A telescopic lopper handle has one oval aluminium tube sliding in another. The gap at the outer tube's mouth needs a bearing, which also stops the tubes from parting.

- Datum: the outer tube's mouth, x = 0, with the tube toward -x.
- Outer tube: 34 x 23 mm outside, 31.4 x 20.4 mm bore.
- Inner tube: 29 x 17 mm, anodised, already fixed to the head at its front.
- A sleeve on the outer tube leaves 1.2 mm between the mouth and its inner lip.
- At full length, a 31 x 20 mm oval collar on the inner tube must be stopped with its front at x = -62.2 mm.
- A 6 mm lock pin crosses the gap on top at x = -15.3 mm; 5 mm rivets enter from below at -15.3 and -46.3 mm.
- Loads: 500 N pull at the stop, and about 600 N sideways near the mouth.
- Grit and rain, no regular oiling.
- 100,000 handles a year.

Acetal slides on anodised aluminium without oil, so it suits both jobs. The bearing is split along its middle plane into two equal half shells, 200,000 a year from one simple two-plate mould. They can be laid round the inner tube after its front end is closed off.

Each shell is 0.95 mm thick at the sides and 1.45 mm at top and bottom, with 0.2 mm of play on the inner tube. It reaches 62.2 mm into the outer tube, so its rear end is the stop. The collar meets about 85 mm² of the pair: 500/85 = 6 MPa.

A 1.2 mm flange is trapped between the tube's mouth and the sleeve's lip, which passes the pull on. Two 7 mm holes clear the lock pin and the rivets. Both halves have both holes, so either fits top or bottom.

CAD program (CadQuery, mm):

```python
"""Liner. One of two half shells in the outer tube's mouth: the slide's front bearing, and the stop that the inner tube's collar meets all round."""

import cadquery as cq

PLAY = 0.2
INNER = (29, 17)
INNER_END = -434
OUTER = (34, 23)
OUTER_BORE = (31.4, 20.4)
DRAFT, SLIDE_PLAY = 0.5, 0.2
OVERRUN = 0.1
FLANGE = 1.2  # against the outer tube's mouth
SLEEVE_L = 79
SLEEVE_X = -156
LIP = 4
OUTER_FRONT = SLEEVE_X + SLEEVE_L / 2 - LIP - FLANGE
LOCK_D = 6
LOCK_X = 19
LOCK_PITCH = 50
LOCK_HOLES = 6
TRAVEL = LOCK_PITCH * (LOCK_HOLES - 1)
LINER_L = OUTER_FRONT - (INNER_END + TRAVEL + OVERRUN)
DRIVE_X = (LOCK_X, -12)


def oval(size, start, end, grown=0):
    """An oval bar along x, grown all round."""
    return (
        cq.Workplane("YZ")
        .workplane(offset=start)
        .ellipse(size[0] / 2 + grown, size[1] / 2 + grown)
        .extrude(end - start)
    )


def half_shell(front, rear):
    """The drafted room for one of two halves, from just above their middle plane."""
    return (
        cq.Workplane("XY", origin=((front + rear) / 2, 0, PLAY))
        .rect(front - rear, 2 * OUTER[0])
        .extrude(OUTER[1], taper=DRAFT)
    )


lock_holes = (
    cq.Workplane("XY")
    .pushPoints([(SLEEVE_X + x - OUTER_FRONT, 0) for x in DRIVE_X])
    .circle(LOCK_D / 2 + 0.5)
    .extrude(OUTER[1])
)

liner = (
    oval(OUTER, 0, FLANGE + 1, -0.3)
    .union(oval(OUTER_BORE, -LINER_L - 1, 0, -0.05))
    .cut(oval(INNER, -LINER_L - 2, FLANGE + 2, SLIDE_PLAY))
    .intersect(half_shell(FLANGE, -LINER_L))
    .cut(lock_holes)
)

result = liner
```
